A rigid keypad circuit board has to be held for good in a shallow plastic recess, and this layer joins the two. Positions are from the keypad's centre, x toward the display, in mm.

- Board 157.2 x 100.7; recess 158 x 101.5 with a flat floor.
- Keep clear: display opening 22 x 68 at (45, 0); plug passage 13 x 20 at (-24, -12); 3 mm lamps at x -24.5, -34.5, -44.5 and -54.5, y 30, and at (-64.5, -36.5).
- Four sealed keys at x 10, y ±10 and ±30 breathe through the board near x 6.5. Their air must reach one 3.8 mm hole in the floor at (6.5, 0).
- Splashes must not creep in from the edge.
- A key press of up to 20 N passes through to the floor.
- Needed: 1,500 a year.

The joint covers a large flat area and has to seal its whole edge, so a sheet of double-sided polyester film does it better than beads of glue. It is 0.1 mm thick, so the board beds closely on the floor under a key press. It is die cut on its liners to the board's own outline, which leaves 0.4 mm to the recess wall.

Besides the openings for display, plug and lamps, one slot of 6 x 84 mm runs behind all four keys. It forms a shallow air duct between board and floor and passes over the floor hole, so a single hole serves every key. The slot stops about 8 mm short of the long edges, and that unbroken strip keeps splashes out. The slot passes partly under the domes, but the board has to bridge only its 6 mm width there. Lamp holes are 4 mm, giving 0.5 mm round each lamp.

CAD program (CadQuery, mm):

```python
"""Keypad adhesive."""

import cadquery as cq

RECESS_L = 158
RECESS_W = 101.5
KEYPAD_L, KEYPAD_W, KEYPAD_R = RECESS_L - 0.8, RECESS_W - 0.8, 0.5
ADHESIVE_T = 0.1
WINDOW_X = 45
WINDOW_R = 2.5
SIGHT = (22, 68)  # opening in the layers under the window
KEY_X = 10
VENT_X, VENT_SLOT = KEY_X - 3.5, (6, 84)  # the keys breathe into the case through board, adhesive and floor
LAMPS = [(-24.5 - 10 * n, 30) for n in range(4)] + [(-64.5, -36.5)]  # F1, F2, remote, alarm, power
LAMP_WINDOW = 4
TAIL_AT, TAIL_SLOT = (-24, -12), (13, 20)  # the keypad's socket
thickness = ADHESIVE_T
windows = [((WINDOW_X, 0), SIGHT), (TAIL_AT, TAIL_SLOT), ((VENT_X, 0), VENT_SLOT)]

layer = cq.Workplane("XY").rect(KEYPAD_L, KEYPAD_W).extrude(thickness).edges("|Z").fillet(KEYPAD_R)
for middle, size in windows:
    window = cq.Workplane("XY").center(*middle).rect(*size).extrude(thickness).edges("|Z").fillet(WINDOW_R)
    layer = layer.cut(window)
layer = layer.cut(cq.Workplane("XY").pushPoints(LAMPS).circle(LAMP_WINDOW / 2).extrude(thickness))

result = layer
```
